The landing gear of a 45 kg unmanned aircraft needs two cross members that act as its springs, ten a year in all. Each is held under the belly in two rubber-lined clamps, 16 mm wide, for a round section of 12 mm; they are centred 40 mm either side of the middle, 150 mm above the ground. Its ends meet two runners whose axes lie 213 mm out and 8 mm up, in rigid joints. The front member carries up to 63% of the weight at rest. It must spring back after a landing at 1 m/s, and a harder one should bend it before the hull breaks.

At rest each front foot carries 45 x 9.81 x 0.63 / 2 = 139 N, acting 173 mm outside the clamp. A 12 x 2 mm tube has a section modulus of 136 mm³, so it stands at 139 x 173 / 136 = 177 MPa. The landing brings 0.5 x 45 x 1² = 22.5 J for the whole aircraft. 42CrMo4 in its usual hardened and tempered state yields at 900 MPa, with 900 x 136 / 173 = 708 N on a foot that has then sprung about 13 mm: 0.5 x 708 x 0.013 = 4.6 J, or 9.2 J for the front bow. The rear one, with 37% of the load, adds 9.2 x (37 / 63)² = 3.2 J. That makes 12.4 J, so at this strength the front bow takes a set. After welding, the bows must be hardened and tempered to a yield point of at least 1,300 MPa, which gives 12.4 x (1300 / 900)² = 25.9 J. The front bow then bends only at 708 x 1300 / 900 = 1,023 N on each foot, and the hull must stand more than that. Steel so hard must be baked straight after any chrome plating, or hydrogen may crack it. A drop test must confirm that the bows spring back after a landing at 1 m/s, and that a harder one bends them before the hull breaks.

The shape is one tube with two bends of 54 degrees. The middle stays straight for about 84 mm each side, well past the clamps, and each leg is straight down to its runner. The 50 mm bend radius is just over four diameters, gentle enough for the tube to stay round. With no joint between the runners, the whole length can flex.

The model, in CadQuery:

```python
"""Bow. The origin is the middle of the tube's axis between the clamps, 150 above the ground; X runs across the aircraft, Z up."""

import math
import cadquery as cq

SKID_D = 16
SKID_X = 213
BOW_D = 12
BOW_WALL = 2
BOW_Z = 150
BOW_R = 50
BOW_ANGLE = 54
BOW_LEG = (BOW_Z - SKID_D / 2) / math.sin(math.radians(BOW_ANGLE))
BOW_CORNER = SKID_X - BOW_LEG * math.cos(math.radians(BOW_ANGLE))

foot = SKID_D / 2 - BOW_Z
cos_a = math.cos(math.radians(BOW_ANGLE))
sin_a = math.sin(math.radians(BOW_ANGLE))
setback = BOW_R * math.tan(math.radians(BOW_ANGLE / 2))  # from a corner to the ends of its bend

path = (
    cq.Workplane("XZ")
    .moveTo(-SKID_X, foot)
    .lineTo(-BOW_CORNER - setback * cos_a, -setback * sin_a)
    .tangentArcPoint((-BOW_CORNER + setback, 0), relative=False)
    .lineTo(BOW_CORNER - setback, 0)
    .tangentArcPoint((BOW_CORNER + setback * cos_a, -setback * sin_a), relative=False)
    .lineTo(SKID_X, foot)
    .wire()
)

bow = (
    cq.Workplane(cq.Plane(origin=(-SKID_X, 0, foot), xDir=(0, 1, 0), normal=(cos_a, 0, sin_a)))
    .circle(BOW_D / 2)
    .circle(BOW_D / 2 - BOW_WALL)
    .sweep(path)
)

result = bow
```
